- Closes the idle end of a ball-screw slide and carries the screw's free bearing and a brake. 200 a year.
- Datum: screw axis and the base's end face, seen from outside. The machine's surface is 31 below the axis and must not be touched.
- Base: M5 at ±43, 7.5 below, and ±45, 26 below; Ø4 pins at ±31, 3.5 below.
- Bearing: Ø26 x 8, from 1 to 9 out; it must slide as the screw warms.
- Brake: Ø52, centred on the axis, its seat 10 out; three M3 on a 44 circle at 30°, 150° and 270°; 2 N m.
- Brake box: four M4 at ±24, ±24.
- Two buffers on the base side: M5 studs at ±13.5, 14 below, 3 kN each.
- Bellows: M3 from outside at ±36.5, 25.5 above.
- Brake leads: from 22 right, 8 below, to 34 right, 14 below, in the base.
- Square nuts 7 wide enter the base's side slots, 18 below.

Bearing and brake share one centre, which the pins place, so the plate is milled from 6061-T6 with seat, recess and pin holes cut in one set-up.

It is 12.5 thick: a 2.5 mm recess centres the brake, and 10 mm remains for the 8 mm bearing, which can float 1 mm each way. One pin has a round hole and the other a slot 5 long, so a small error in their spacing does not bind.

The lower edge ends 0.5 above the machine's surface, so only the base bears there. Notches in the top edge sink the bellows screws. Open notches in the sides, 7.4 wide, let square nuts slide into the base's slots.

The leads drop through a 4 mm hole and cross in a groove 8 deep on the inner face, which leaves 2 mm under the brake's recess. The buffers' M5 threads go right through the plate.

The part in CadQuery (millimetres):

```python
"""Far plate."""

import math
import cadquery as cq

WIDTH = 100
AXIS_Z = 31  # height of the ball screw
LEAD_IN = 0.5
CLEAR = {3: 3.4, 4: 4.5, 5: 5.5}
COUNTERBORE = {3: (6, 3.3), 5: (10, 5.3)}  # diameter, depth
SIDE_SLOT_Z = 13
SIDE_SLOT = (5, 7.4, 2, 4.8)  # mouth, width, lip, depth; takes DIN 562 M4 square nuts
VOID_Y = 34
VOID_Z = 17
WALL_SCREW = (43, 23.5)  # y, z in both ends
FOOT_SCREW = (45, 5)  # y, z in the far end
DOWEL = (31, 27.5)  # y, z
DOWEL_D = 4
DOWEL_SLOT_L = 5  # one dowel of each plate lies in a slot
FLOATING_BEARING = (10, 15.1, 26, 8)  # 6000
PLATE_T, PLATE_H = 12.5, 62
PLATE_LOW = 0.5  # the plates end above the base's underside, which alone bears on the machine
NOTCH_W, NOTCH_DEEP = 7, 6.5
NUT_WAY_Y = 45  # middle of the round end of the notch that lets square nuts into the side slots
STOP_AT = (13.5, -14)  # from the screw's axis
PLATE_FRAME_SCREW = (36.5, 56.5)  # y, z
BOX_SCREW = 24
BRAKE_SUNK, BRAKE_PLAY = 2.5, 0.1  # a recess in the far plate centres the brake
BRAKE_D = 52
BRAKE_PCD = 44
BRAKE_ANGLES = (30, 150, 270)
LEAD_HOLE = 4
LEAD_WAY_W = 6
LEAD_WAY_DEEP = 8
LEAD_AT = (-22, -8)  # where they leave the brake, from the screw's axis
LEAD_VOID = (-VOID_Y, VOID_Z - AXIS_Z)


def pair(y, z, datum=0):
    """A place and its mirror image in the middle plane, with z counted from datum."""
    return [(-y, z - datum), (y, z - datum)]


def corners(a, b, centre=(0, 0)):
    return [(centre[0] + i * a, centre[1] + j * b) for i, j in ((-1, -1), (1, -1), (1, 1), (-1, 1))]


def on_circle(d, angles, centre=(0, 0)):
    return [(centre[0] + d / 2 * math.cos(math.radians(a)), centre[1] + d / 2 * math.sin(math.radians(a))) for a in angles]


WALL_SCREWS, FOOT_SCREWS, DOWELS = (pair(*p, AXIS_Z) for p in (WALL_SCREW, FOOT_SCREW, DOWEL))
PLATE_FRAME_SCREWS = pair(*PLATE_FRAME_SCREW, AXIS_Z)
STOPS = pair(*STOP_AT)
BOX_SCREWS = corners(BOX_SCREW, BOX_SCREW)
BRAKE_SCREWS = on_circle(BRAKE_PCD, BRAKE_ANGLES)
LEAD_WAY = [(-y, z) for y, z in (LEAD_AT, LEAD_VOID)]  # in the far plate


def end_plate(sunk_screws):
    """What both end plates share; z = 0 lies on the base."""
    (x0, y0), (x1, y1) = DOWELS
    dowel_rims = cq.selectors.BoxSelector(
        (x0 - DOWEL_SLOT_L, y0 - DOWEL_D, -LEAD_IN), (x1 + DOWEL_SLOT_L, y1 + DOWEL_D, LEAD_IN)
    )
    return (
        cq.Workplane("XY")
        .box(WIDTH, PLATE_H - PLATE_LOW, PLATE_T, centered=(True, True, False))
        .translate((0, (PLATE_LOW + PLATE_H) / 2 - AXIS_Z, 0))
        .faces(">Z")
        .workplane(origin=(0, 0, PLATE_T))
        # notches for the heads of the bellows' screws
        .pushPoints(pair(PLATE_FRAME_SCREW[0], PLATE_H, AXIS_Z))
        .slot2D(2 * (PLATE_H - PLATE_FRAME_SCREW[1]) + NOTCH_W, NOTCH_W, 90)
        .cutBlind(-NOTCH_DEEP)
        .pushPoints(PLATE_FRAME_SCREWS)
        .hole(CLEAR[3])
        .pushPoints(sunk_screws)
        .cboreHole(CLEAR[5], *COUNTERBORE[5])
        .pushPoints(DOWELS[:1])
        .hole(DOWEL_D)
        .pushPoints(DOWELS[1:])
        .slot2D(DOWEL_SLOT_L, DOWEL_D)
        .cutThruAll()
        .faces("<Z")
        .edges(dowel_rims)
        .chamfer(LEAD_IN)
    )


# the brake's recess and the bearing's bore, each with a lead-in
brake_r = (BRAKE_D + BRAKE_PLAY) / 2
bearing_r = FLOATING_BEARING[2] / 2
floor = PLATE_T - BRAKE_SUNK
bore = (
    cq.Workplane("XZ")
    .polyline(
        [
            (0, 0),
            (bearing_r, 0),
            (bearing_r, floor - LEAD_IN),
            (bearing_r + LEAD_IN, floor),
            (brake_r, floor),
            (brake_r, PLATE_T - LEAD_IN),
            (brake_r + LEAD_IN, PLATE_T),
            (0, PLATE_T),
        ]
    )
    .close()
    .revolve(360, (0, 0, 0), (0, 1, 0))
)

# the brake's leads cross to the base's void here
(x0, y0), (x1, y1) = LEAD_WAY
lead_way = (
    cq.Workplane("XY")
    .center((x0 + x1) / 2, (y0 + y1) / 2)
    .slot2D(math.dist(*LEAD_WAY) + LEAD_WAY_W, LEAD_WAY_W, math.degrees(math.atan2(y1 - y0, x1 - x0)))
    .extrude(LEAD_WAY_DEEP)
)

result = (
    end_plate(WALL_SCREWS)
    # square nuts slide through here into the side slots
    .pushPoints(pair(WIDTH / 2, SIDE_SLOT_Z, AXIS_Z))
    .slot2D(2 * (WIDTH / 2 - NUT_WAY_Y) + SIDE_SLOT[1], SIDE_SLOT[1])
    .cutThruAll()
    .cut(bore)
    .pushPoints(FOOT_SCREWS)
    .hole(CLEAR[5])
    .pushPoints(BOX_SCREWS)
    .hole(4)
    .pushPoints(STOPS)
    .hole(5)
    .pushPoints(BRAKE_SCREWS)
    .hole(3)
    .pushPoints(LEAD_WAY[:1])
    .hole(LEAD_HOLE)
    .cut(lead_way)
)
```
